- Closes the hole through which a slewing bearing's balls are loaded, and completes the track there.
- The hole is 25 mm across and runs radially through the inner ring, from its bore at radius 162 mm to the ball track. Its axis lies in the plane of the balls.
- Balls of 22 mm pass on a circle of radius 211 mm. The hardened track beside the hole has arcs of 11.5 mm radius.
- An 8 mm pin, parallel to the slewing axis, crosses the hole at radius 180.
- An O-ring 22 × 2 keeps grease in, next to the bore.
- The plug should carry no ball load, must sit the right way round, and must come out again from the bore side, where it may not stand proud.
- 2,000 a year.

If the plug's edges stood proud, every ball would strike them. The end therefore carries the track's own shape cut 0.3 mm deeper. A ball is free of load while it crosses, and its neighbours carry its share. Since no ball bears on it, the plug stays soft: 42CrMo4 bar, turned, cross-drilled and milled.

It is 24.97 mm across, 0.03 mm under the hole, and 46 mm long, flush with the bore. The cross hole is 8.1 mm, so the pin slides through and also fixes the plug's rotation, which the curved groove needs.

The O-ring's groove starts 5 mm from the bore face and is 3 mm wide, short of the pin's hole. Its 22 mm floor squeezes the cord from 2 to 1.5 mm. An M6 thread in the outer face, 8 mm deep, takes a screw to turn the plug into line and to draw it out.

CAD program (FreeCAD, mm):

```python
"""Filling plug. It lies along x, with z = 0 in the plane of the balls; its unhardened end stands a little behind the raceway."""

import math
import FreeCAD as App
import Part
from FreeCAD import Vector

BORE = 324
RACE_D = 422
ARCH_R, ARCH_OFFSET = 11.5, 0.34
PLUG_D = 25
PLUG_L = 46
PLUG_PLAY = 0.03
PLUG_RELIEF = 0.3
PULLER_D = 6
PULLER_DEPTH = 8
PIN_R = 180
PIN_CLEAR = 8.1
PLUG_RING, PLUG_GROOVE_W, PLUG_GROOVE_X = (22, 2), 3, 167  # short of the pin's hole
PITCH = {6: 1, 8: 1, 10: 1.5, 12: 1.75, 16: 2}
PLUG_FACE = App.Placement(Vector(BORE / 2, 0, 0), App.Rotation(Vector(0, 1, 0), -90))
X, Z = Vector(1, 0, 0), Vector(0, 0, 1)


def tan(degrees):
    return math.tan(math.radians(degrees))


def turned(*points):
    outline = [Vector(x, 0, z) for x, z in points]
    face = Part.Face(Part.makePolygon(outline + outline[:1]))
    return face.revolve(Vector(0, 0, 0), Z, 360)


def drill_depth(d, depth):
    return depth + 3 * PITCH[d]


def tapped(d, depth):
    """A blind tapped hole under z = 0, with its core hole."""
    core, end = (d - PITCH[d]) / 2, drill_depth(d, depth)
    return turned((0, 0), (d / 2, 0), (d / 2, -depth), (core, -depth), (core, -end), (0, -end - core * tan(31)))


def raceway(stock=0):
    """The ball track's section: four arcs that touch the ball at 45 degrees."""
    r = ARCH_R - stock
    tip = math.sqrt(r**2 - ARCH_OFFSET**2) - ARCH_OFFSET  # where two arcs meet
    mid = r / math.sqrt(2) - ARCH_OFFSET
    centre = Vector(RACE_D / 2, 0, 0)
    arcs = []
    for u, v in ((1, 1), (-1, 1), (-1, -1), (1, -1)):
        ends = [Vector(u * tip, 0, 0), Vector(0, 0, v * tip)]
        if u * v < 0:
            ends.reverse()
        arc = Part.Arc(centre + ends[0], centre + Vector(u * mid, 0, v * mid), centre + ends[1])
        arcs.append(arc.toShape())
    return Part.Face(Part.Wire(arcs))


plug = Part.makeCylinder((PLUG_D - PLUG_PLAY) / 2, PLUG_L, Vector(0, 0, -PLUG_L))
plug = plug.cut(tapped(PULLER_D, PULLER_DEPTH))
plug = plug.transformed(PLUG_FACE.toMatrix())

groove_start = Vector(PLUG_GROOVE_X, 0, 0)
groove = Part.makeCylinder(PLUG_D / 2, PLUG_GROOVE_W, groove_start, X)
groove = groove.cut(Part.makeCylinder(PLUG_RING[0] / 2, PLUG_GROOVE_W, groove_start, X))
plug = plug.cut(groove)

# revolved from the far side, so that the seam stays clear of the plug
track = raceway(-PLUG_RELIEF).rotated(Vector(0, 0, 0), Z, 180)
plug = plug.cut(track.revolve(Vector(0, 0, 0), Z, 360))

plug = plug.cut(Part.makeCylinder(PIN_CLEAR / 2, 2 * PLUG_D, Vector(PIN_R, 0, -PLUG_D)))

result = plug
Part.show(result)
```
